A braided signal cable, 3.6 mm thick, rolls in a loop beside a sensor slide that travels 105 mm at up to 100 mm/s. The cable has to be held at both ends of the loop, so that neither its plug nor its solder joints ever feel the motion. Its cores are very fine (AWG30), and must not be cut or crushed.

Both places are flat metal faces with two M2 threads, 5 mm each side of the cable's centreline, for screws 10 mm long. On the moving end a circuit board hangs over all but 10 mm of the face in the cable's direction. Two go into each instrument, which makes 300 a year. The air is clean, and the part must not shed particles.

A plain bridge over the cable does the job, the same at both ends. I mill it from acetal, which is softer than metal against the braid; 300 a year would not pay for a mould.

The groove is as wide as the cable, 3.6 mm, but only 2.8 mm high. Screwed down until the clamp meets the metal, it squeezes the cable by 0.8 mm and no more, however hard the fitter turns the screws.

The block is 16 mm across the cable and 8 mm along it, so it fits the free 10 mm of the face. It is 6 mm thick: 3.2 mm remain over the groove, and a 10 mm screw reaches 4 mm into the metal. Between groove and screw holes stand 2 mm walls. The upright corners have a 1.5 mm radius.

The part in OpenSCAD (millimetres):

```openscad
// Cable clamp.

$fn = 96;

eps = 0.01;
clearance = 2.4;  // M2, ISO 273 medium
clamp_l = 16;
clamp_w = 8;
clamp_t = 6;
clamp_r = 1.5;
clamp_screw = 5;
head_groove = [3.6, 2.8];

clamp_screws = [for (s = [-1, 1]) [0, clamp_screw * s]];

module drill(points, d, depth) {
    for (point = points)
        translate([point[0], point[1], -eps])
            cylinder(d = d, h = depth + 2 * eps);
}

// A rounded rectangle, raised from the floor.
module pad(length, width, radius, height) {
    linear_extrude(height)
        offset(r = radius)
            square([length - 2 * radius, width - 2 * radius], center = true);
}

module groove(width, height) {
    translate([-clamp_w, -width / 2, -eps])
        cube([2 * clamp_w, width, height + eps]);
}

difference() {
    pad(clamp_w, clamp_l, clamp_r, clamp_t);
    groove(head_groove[0], head_groove[1]);
    drill(clamp_screws, clearance, clamp_t);
}
```
